The inner end of a window operator's worm shaft needs a support that holds it sideways and also takes its end thrust, since the castings round it are soft zinc.
- Datum: shaft axis, and the base casting's end wall, square to it.
- Shaft tip: 6.92 mm across, its end 2 mm from the wall, with a 0.3 mm chamfer. The worm's thread, much wider, ends 6.1 mm from the wall.
- On one side the base has a half-round channel of 5.05 mm radius, with nearly straight sides, open toward the other casting.
- On the other side the housing has a cradle of 9 mm radius about the same axis.
- Float wanted for the shaft: 0.15 mm.
- Loads against a stuck sash: 1,800 N endwise, about 1,000 N sideways.
- No re-greasing in 8,000 window cycles. 200,000 a year.

With no re-greasing, I want a bearing that holds its own oil: sintered bronze, pressed along the bore and bought from a powder-metal supplier. Pressing asks for one constant outline and walls of 1.5 mm or more.

The outline is 10 mm wide. One end is round, to lie in the base's channel, and the other ends in an arc of 8.95 mm radius that stands on the housing's cradle. The bush's flat sides lie between the channel's sides, which stop it from turning.

It is a closed cup 5.5 mm long, which leaves 0.6 mm to the thread. The bore is 7 mm, with 1.5 mm of wall at the sides. The floor is 1.85 mm thick, which leaves the shaft its 0.15 mm of float. The chamfered tip bears on 31.4 mm² of it, so a stuck sash gives 1,800/31.4 = 57 MPa, a rare load and nearly static.

The model, in CadQuery:

```python
"""Tip bush.

The shaft's axis is z, with 0 at the middle of the worm's thread; the base's end wall is at z = 12.
The round end, for the base's channel, points to -y.
"""

import cadquery as cq

MODULE = 1.5
WORM_D = 14.0
TIP_END = 10.0
END_FLOAT = 0.15
TIP_BORE = 7.0
CUP_D, CUP_MOUTH, CUP_END, CUP_PLAY = 10.0, 6.5, 12.0, 0.05  # the tip bush
CUP_FLOOR = TIP_END + END_FLOAT
CREST_R = WORM_D / 2 + MODULE
WORM_ROOM = CREST_R + 0.5

# Closed bearing and thrust face for the worm's tip; the base's seat keys it, and its foot stands on the housing's cradle
mouth = cq.Workplane("XY", origin=(0, 0, CUP_MOUTH))
slot = (
    mouth.center(0, WORM_ROOM)
    .slot2D(2 * WORM_ROOM + CUP_D, CUP_D, 90)
    .extrude(CUP_END - CUP_MOUTH)
)
bore = mouth.circle(TIP_BORE / 2).extrude(CUP_FLOOR - CUP_MOUTH)
bush = (
    mouth.circle(WORM_ROOM - CUP_PLAY)
    .extrude(CUP_END - CUP_MOUTH)
    .intersect(slot)
    .edges("|Z")
    .edges(">Y")
    .fillet(1)
    .cut(bore)
)

result = bush
```
